The rear gate of an aircraft tug's cradle swings on an upright 40 mm pin. The lower eye exists already; this part is the upper one. 20 a year, exposed to weather.

Zero is the pin's axis, seen from above. The cradle's side wall is 20 mm thick, its outer face runs fore and aft exactly through the axis, and it ends 55 mm ahead of it. Outside the wall there is room for 140 mm. The gate's hub is 129 mm long and needs 0.5 mm of play to your part.

Towing pulls the pin rearward with up to 47 kN, half of it on each eye. The gate opens by 90°, from pointing across the tug to pointing rearward. Its beam begins 55 mm from the axis and stands higher than your part's underside, so whatever you put around the pin must let it sweep past.

A flat 20 mm plate of S355 does the job: 23.5 kN on a 40 mm pin is 23,500 / (40 × 20) = 29 MPa. It is laser-cut, welded to the wall and zinc-plated.

The gate's beam sweeps past at 55 mm, so the eye's radius is 52 mm, which leaves 3 mm. That still keeps 32 mm of steel around the hole.

From the eye the plate runs 230 mm forward along the wall's outer face and out to the full 140 mm. It also wraps round the wall's rear end. That gives 175 mm of weld along the wall, nearly in line with the pull.

The pin's hole is bored in line with the lower eye after welding, since welding would pull two finished holes apart. The program shows it finished, at 40 mm; the laser must cut it at 36 mm, which leaves 2 mm all round to bore away. Three 7 mm holes hold the plate down for boring and locate it in the jig.

The part in FreeCAD (millimetres):

```python
"""Hinge lug, in the tug's coordinates: the pin's axis is at x = -640, y = 3090; -x is outward, +y rearward, and z = 0 is the plate's underside."""

import math
import FreeCAD as App
import Part
from FreeCAD import Vector

PLATE = 20
TOOLING = 7  # holes that hold a wide plate down for boring and locate it in the welding jig
CRADLE_X = 620
CRADLE_Y = (1930, 3035)
RAIL_X = 690
RAIL_W = 180
GATE_AT = (-640, 3090)
GATE_PIN = 40
GATE_EAR = 52
LATCH_Y = 2920


def polar(length, angle, start=(0, 0)):
    return (start[0] + length * math.cos(math.radians(angle)), start[1] + length * math.sin(math.radians(angle)))


def shifted(points, by):
    return [(x + by[0], y + by[1]) for x, y in points]


def outline(points):
    wire = Part.makePolygon([Vector(x, y, 0) for x, y in [*points, points[0]]])
    return Part.Face(wire).extrude(Vector(0, 0, PLATE))


def holes(points, d):
    return [Part.makeCylinder(d / 2, PLATE + 2, Vector(x, y, -1)) for x, y in points]


CRADLE_OUT, RAIL_OUT = CRADLE_X + PLATE, RAIL_X + RAIL_W / 2
GATE_Y = GATE_AT[1]


def hinge_end(start):
    """The eye for the gate's pin, on a plate that runs forward to start."""
    plate = outline([
        (-RAIL_OUT, start),
        (-CRADLE_OUT, start),
        (-CRADLE_OUT, CRADLE_Y[1]),
        (-CRADLE_X, CRADLE_Y[1]),
        polar(GATE_EAR, -40, GATE_AT),
        polar(GATE_EAR, 110, GATE_AT),
        (-RAIL_OUT, GATE_Y),
    ])
    ear = Part.makeCylinder(GATE_EAR, PLATE, Vector(*GATE_AT, 0))
    # the cylinder's seam is turned into the plate, off the eye's outer face
    ear.rotate(Vector(*GATE_AT, 0), Vector(0, 0, 1), 180)
    lug = plate.fuse(ear).removeSplitter()
    return lug.cut(
        holes([GATE_AT], GATE_PIN)
        + holes(shifted([(-110, -30), (-110, -200), (-30, -200)], GATE_AT), TOOLING)
    )


piece = hinge_end(LATCH_Y - 60)

result = piece
Part.show(result)
```
